- One of three spring-loaded pins that carry a push-off star on a gripper. The star may be loaded off centre by a tilted part and must not jam.
- Datum: floor of the pin's pocket, a ⌀12 bore in anodised aluminium, masked so that it stays bare and keeps its size.
- A bronze bush with a ⌀6 bore sits from 25 to 32.8 mm above the floor, with a wiper ring in it.
- The star's underside is 34.5 mm above the floor with a part held; from there it moves 5 mm out and 1 mm in. The pin must stop it at both ends.
- The star is fixed by one M3 x 10 countersunk screw from above, and is 4 mm thick.
- Spring: ⌀9.6 outside, standing on the floor, 18.5 mm long and pressing with 55 N when a part is held.
- Greased inside, coolant outside. 900 a year.

A short guide would jam under an off-centre push, so the pin is guided at both ends. A 5.9 mm stem runs in the bush. A skirt reaches down round the spring and ends in a 4 mm land of 11.92 mm, which runs in the pocket. Even fully out, 26.8 mm lies between the land's lower edge and the bush's top.

The skirt also makes the stops. It stands 1 mm above the floor with a part held, and its collar meets the bush after 5 mm. Its 10 mm bore keeps the 9.6 mm spring straight. A 1.5 mm hole through the collar lets air past, so the collar doesn't work as a piston.

It is turned from 303 bar, stem and land in one chucking so that they stay in line, and the skirt is then drilled short and bored out to a flat end. A drill's point at full depth would leave under 0.3 mm of the collar beside the stem. Two flats, 5 mm across, let a spanner hold it while the star's M3 screw is tightened.

CAD program (build123d, mm):

```python
"""Ejector pin.

The origin is the middle of the collar's underside, 18.5 mm above the pocket's floor with a part held; z points to the star.
TOP, STAR_Z, COLLAR_Z and POCKET_Z are heights on the gripper, where the pocket's floor lies at 33.5.
"""

from build123d import *

DOWN = (Align.CENTER, Align.CENTER, Align.MAX)
UP = (Align.CENTER, Align.CENTER, Align.MIN)
PITCH = {2.5: 0.45, 3: 0.5, 4: 0.7, 5: 0.8, 6: 1, 8: 1.25}
TOP = 61
STAR_Z = 68
PIN_D = 6
PIN_PLAY = 0.1
PIN_THREAD = 7
PIN_FLATS, PIN_FLATS_L = 5, 2  # a spanner holds the pin while the star is screwed on
EJECT, EJECT_BACK = 5, 1  # travel out and in
POCKET_D, POCKET_Z = 12, 33.5
PIN_BUSH_SEAT = 2.5
SKIRT_D, SKIRT_BORE, LAND_D, LAND_L, COLLAR_T = 11.7, 10, POCKET_D - 0.08, 4, 1.5
BLEED_D, BLEED_R = 1.5, 4  # lets the air through the collar
COLLAR_Z = TOP - PIN_BUSH_SEAT - EJECT - COLLAR_T
SPRING_L = COLLAR_Z - POCKET_Z
SKIRT_L = SPRING_L - EJECT_BACK


def both(place):
    return [place, (place[0], -place[1])]


def level(z, down=False):
    return Pos(0, 0, z) * Rot(180 * down, 0, 0)


def above(places, z):
    return [Pos(x, y, z) for x, y in places]


def core_depth(d, thread):
    return round(thread + 2 * PITCH[d], 1)


def hole(places, d, depth):
    with Locations(*places):
        Cylinder(d / 2, depth, align=DOWN, mode=Mode.SUBTRACT)


def tapped(places, d, thread):
    hole(places, d, thread)
    hole(places, d - PITCH[d], core_depth(d, thread))


with BuildPart() as pin:
    Cylinder((PIN_D - PIN_PLAY) / 2, STAR_Z - COLLAR_Z, align=UP)
    chamfer(pin.edges().group_by(Axis.Z)[-1], 0.3)
    with Locations((0, 0, -SKIRT_L)):
        Cylinder(SKIRT_D / 2, SKIRT_L + COLLAR_T, align=UP)
        Cylinder(LAND_D / 2, LAND_L, align=UP)
    chamfer(pin.edges().group_by(Axis.Z)[0], 0.3)
    hole([(0, 0)], SKIRT_BORE, SKIRT_L)
    hole([(0, BLEED_R, COLLAR_T)], BLEED_D, COLLAR_T)
    with Locations(*above(both((0, (PIN_FLATS + PIN_D) / 2)), STAR_Z - COLLAR_Z)):
        Box(PIN_D, PIN_D, PIN_FLATS_L, align=DOWN, mode=Mode.SUBTRACT)
    tapped([level(STAR_Z - COLLAR_Z)], 3, PIN_THREAD)

result = pin.part
```
